The encoder on the tail of a servo motor needs a closed cover that also holds its cable receptacle. Distances are rearward from the joint face.
- Four M4 screws on a 95 mm circle, at 45 degrees to the vertical, pull it on to a flat gasket.
- The encoder is 68 mm across and reaches 20 mm. Its plug and wires reach 33 mm. It sits on a round step of the motor's bracket, 80 mm across, which reaches 1.2 mm into the cover.
- The receptacle points up. It has a 38.1 mm square flange on a gasket, four M3 screws on a 29.4 mm square, and a 28.6 mm barrel. Its solder cups reach 11 mm below the flange.
- Eight wires need space to bend between cups and encoder.
- The cover is at most 50 mm long, and its top at most 65 mm above the axis.
- Dust and splashes; 3,000 a year.

A thin, deep shell with a turret is natural work for die casting. I use A380 with side walls of about 2 mm, a 2.5 mm end, and draft of 1 degree outside and 2 inside.

Over the encoder the cover is round, 80 mm across. At the joint it widens to an octagon of 90 mm, which takes the screws outside the encoder's room. Their heads sit in notches, 8.4 mm from the joint. Length is 40.5 mm: it clears the wires and just holds the receptacle's flange, centred at 21.2.

The turret's top is 56 mm above the axis. The solder cups then stay more than 11 mm above the encoder, which is where the wires bend. Thick ledges under the turret's roof keep the M3 holes blind, so no screw opens a leak. The receptacle's seat is milled flat for its gasket, and the same cut removes the casting gate.

CAD program (CadQuery, mm):

```python
"""Encoder cover."""

import math
import cadquery as cq

THREADS = {3: (0.5, 2.5)}  # pitch, tap drill
DRILL_POINT = 0.3  # of the diameter, at 118 degrees
DIE_DRAFT = 3
COVER_L, COVER_D, COVER_EDGE_R, OCTAGON_HALF, OCTAGON_SIDE, OCTAGON_H = 40.5, 80, 1.5, 45, 28.5, 14
TURRET_HALF, TURRET_H, TURRET_Z = 19.5, 56, 21.2
COVER_SCREW_R, COVER_SEAT, COVER_NOTCH_D = 47.5, 8.4, 8
COVER_WALL = 2.2
COVER_END = 2.5
TURRET_ROOF = 4.5
COVER_BOSS_D = 13
OUTER_DRAFT = 1
INNER_DRAFT = 2
LEDGE_HALF, LEDGE_T, TURRET_TAP, BARREL_ROOM = 12, 8.7, 5.8, 10.5  # the ledges keep the receptacle's screw holes blind
ENCODER_SHELL = (31.75, 38.1, 2.5, 29.4, 28.6)
BARREL_PLAY = 0.8


def square_of(pitch):
    return [(x * pitch / 2, y * pitch / 2) for x, y in ((1, 1), (-1, 1), (-1, -1), (1, -1))]


def slope(degrees):
    return math.tan(math.radians(degrees))


def drill_depth(d, tapped):
    return tapped + 2 * THREADS[d][0]


def tapped_hole(d, depth):
    """A threaded hole that opens toward +Y."""
    core, deep = THREADS[d][1], drill_depth(d, depth)
    return (
        cq.Workplane("XY")
        .polyline([
            (0, 1), (d / 2, 1), (d / 2, -depth), (core / 2, -depth),
            (core / 2, -deep), (0, -deep - DRILL_POINT * core),
        ])
        .close()
        .revolve(360, (0, 0, 0), (0, 1, 0))
    )


def tapered(*levels):
    """A solid through outlines, each given as (corners, z)."""
    wires = [cq.Wire.makePolygon([(x, y, z) for x, y in corners], close=True) for corners, z in levels]
    return cq.Workplane(obj=cq.Solid.makeLoft(wires, True))


def octagon(inset):
    half, side = OCTAGON_HALF - inset, OCTAGON_SIDE - inset * slope(22.5)
    return [(half, -side), (half, side), (side, half), (-side, half), (-half, side), (-half, -side), (-side, -half), (side, -half)]


def turret(inset, top):
    half = TURRET_HALF - inset
    return [(-half, 0), (half, 0), (half, top), (-half, top)]


def cover_skin():
    """The outside."""
    lean = lambda z: z * slope(OUTER_DRAFT)
    notches = (
        cq.Workplane("XY", origin=(0, 0, COVER_SEAT))
        .polarArray(COVER_SCREW_R + 5, 45, 360, 4)
        .slot2D(10 + COVER_NOTCH_D, COVER_NOTCH_D)
        .extrude(OCTAGON_H - COVER_SEAT, taper=-DIE_DRAFT)
    )
    return (
        cq.Workplane("XY")
        .circle(COVER_D / 2)
        .extrude(COVER_L, taper=OUTER_DRAFT)
        .faces(">Z").edges().fillet(COVER_EDGE_R)
        .union(tapered((octagon(0), 0), (octagon(1.5 * lean(OCTAGON_H)), OCTAGON_H)))
        .union(tapered((turret(0, TURRET_H), 0), (turret(lean(COVER_L), TURRET_H), COVER_L)))
        .cut(notches)
    )


def cover_room():
    lean, deep, step = lambda z: z * slope(INNER_DRAFT), COVER_L - COVER_END, OCTAGON_H - COVER_END
    wall = COVER_WALL - 0.4
    bosses = (
        cq.Workplane("XY")
        .polarArray(COVER_SCREW_R, 45, 360, 4)
        .circle(COVER_BOSS_D / 2)
        .extrude(step, taper=-INNER_DRAFT)
    )
    bore = (
        cq.Workplane("XY")
        .circle(COVER_D / 2 - COVER_WALL)
        .extrude(deep, taper=INNER_DRAFT)
        .faces(">Z").edges().fillet(1.5)
    )
    return (
        tapered((octagon(COVER_WALL), 0), (octagon(COVER_WALL + lean(step)), step))
        .cut(bosses)
        .union(bore)
        .union(tapered(*[(turret(wall + lean(z), TURRET_H - LEDGE_T - lean(z)), z) for z in (0, deep)]))
        .union(tapered(*[(turret(TURRET_HALF - LEDGE_HALF + lean(z), TURRET_H - TURRET_ROOF + lean(deep / 2 - z)), z) for z in (0, deep)]))
    )


TURRET_SCREW_AT = [(x, TURRET_Z + z) for x, z in square_of(ENCODER_SHELL[3])]

screw_holes = (
    cq.Workplane("XY")
    .polarArray(COVER_SCREW_R, 45, 360, 4)
    .circle(4.5 / 2)
    .extrude(COVER_L)
)
barrel_hole = (
    cq.Workplane("XZ", origin=(0, TURRET_H, TURRET_Z))
    .circle((ENCODER_SHELL[4] + BARREL_PLAY) / 2)
    .extrude(BARREL_ROOM)
)

cover = cover_skin().cut(cover_room()).cut(screw_holes).cut(barrel_hole)
for x, z in TURRET_SCREW_AT:
    cover = cover.cut(tapped_hole(3, TURRET_TAP).translate((x, TURRET_H, z)))

result = cover
```
